This fixed axle carries a chair caster's two wheels, one each side of a plastic body. Positions are from the body's middle. The body's boss ends at 6.75 mm on each side; its 9 mm bore narrows at 5.8 mm on one side to a lip of 8.1 mm, against which the axle is pushed home. Each wheel's acetal hub has a greased bore that tapers from 8.2 mm at 7.4 out to 8.0 mm at 20 out. Beyond it, four spring fingers reach in to 6.8 mm across, with square catching faces at 23.25 mm, and the blind hub's floor is at 25.5 mm. The wheels are pushed on for good, with 0.25 mm of end play each way. One wheel may bear 350 N at 16.5 mm, or pull outward with 175 N at the floor, 25 mm down. Floors are mopped, and the shop can't harden steel. Yearly need: 1,000,000.

Bending sets the journal. The pull at the floor is the worst load: 175 x 25 / 50.8 = 86 MPa in the 8 mm journal, which soft C10C steel bears. It is cold headed, then zinc plated against damp.

The middle is 9.1 mm across and 11.5 long, with a rolled knurl that bites into the 9 mm bore. The journals must pass the 8.1 mm lip, so they start at 8.03 mm; they taper to 7.8 mm to follow the hubs' draft with about 0.2 mm of play.

A 6.4 mm neck is turned near each end and leaves the fingers 0.2 mm free all round. Its square shoulder is at 23.5 mm, 0.25 beyond their faces, and catches them by 0.5 mm a side. The axle ends at 24.5 mm, short of the hub's floor, and each end is chamfered to 5.5 mm, so that it enters the 6.8 mm opening and spreads the fingers.

The model, in FreeCAD:

```python
"""Axle."""

import FreeCAD as App
import Part
from FreeCAD import Vector
from math import radians, sqrt, tan

TRACK = 33                  # between the wheels' middles
PLAY = 0.2                  # of running fits, off the shaft
DRAFT = 1
CORE_DRAFT = 0.5            # on ribs and deep cores
WHEEL_W = 19
HUB_BORE = 8
FINGER_Z = 2.5
RAMP_Z = 3.5
BEAD_Z = 6.75
AXLE_L, AXLE_LEAD, AXLE_END_D = 49, 0.6, 5.5
HEAD_D = HUB_BORE - PLAY
SEAT_BORE = 9
SEAT_L = 11.5
SEAT_D = SEAT_BORE + 0.1                                    # knurled: the crests rise 0.15 more and bite into the boss; drawn plain
NECK_D, NECK_CONE, NECK_ROOT = 6.4, 20, 0.2                 # groove for the hub's fingers
END_PLAY = 0.25                                             # of each wheel, each way
NECK_START, NECK_END = TRACK / 2 + FINGER_Z, TRACK / 2 + BEAD_Z + END_PLAY


def slope(length, angle=DRAFT):
    return length * tan(radians(angle))


def neck_cone(r):
    """The point (r, z) on the cone that leads from the axle's journal down to its neck."""
    return r, NECK_START + (HEAD_D / 2 - r) / slope(1, NECK_CONE)


def hub_bore(z):
    """The point (r, z) of the hub's drafted bore, z from the wheel's middle."""
    return HUB_BORE / 2 + slope(RAMP_Z - z, CORE_DRAFT), z


def axle_outline():
    """Half the axle as (r, z), without its groove. The journal follows the draft of the hub's bore"""
    seat, head, end = SEAT_D / 2, HEAD_D / 2, AXLE_L / 2
    root = hub_bore(-WHEEL_W / 2)[0] - PLAY / 2
    return [(seat, SEAT_L / 2), (root, SEAT_L / 2 + seat - root), (head, TRACK / 2 + RAMP_Z), (head, end - AXLE_LEAD),
            (AXLE_END_D / 2, end), (0, end)]


def polyline(points):
    """The wire through points (r, z)."""
    return Part.makePolygon([Vector(r, 0, z) for r, z in points])


def turned(wire):
    """The solid of a closed wire turned about the Z axis."""
    return Part.Face(wire).revolve(Vector(0, 0, 0), Vector(0, 0, 1), 360)


outline = axle_outline()
arc_start = (NECK_D / 2 + NECK_ROOT, NECK_END)
arc_middle = (NECK_D / 2 + NECK_ROOT * (1 - sqrt(0.5)), NECK_END - NECK_ROOT * (1 - sqrt(0.5)))
arc_end = (NECK_D / 2, NECK_END - NECK_ROOT)
root_arc = Part.Arc(*[Vector(r, 0, z) for r, z in (arc_start, arc_middle, arc_end)]).toShape()
sides = polyline([arc_end, neck_cone(NECK_D / 2), neck_cone(HUB_BORE / 2), (HUB_BORE / 2, NECK_END), arc_start])
groove = turned(Part.Wire([root_arc] + sides.Edges))

axle = turned(polyline(outline + [(r, -z) for r, z in reversed(outline)] + outline[:1]))
axle = axle.cut(groove).cut(groove.mirror(Vector(0, 0, 0), Vector(0, 0, 1)))

result = axle
Part.show(result)
```
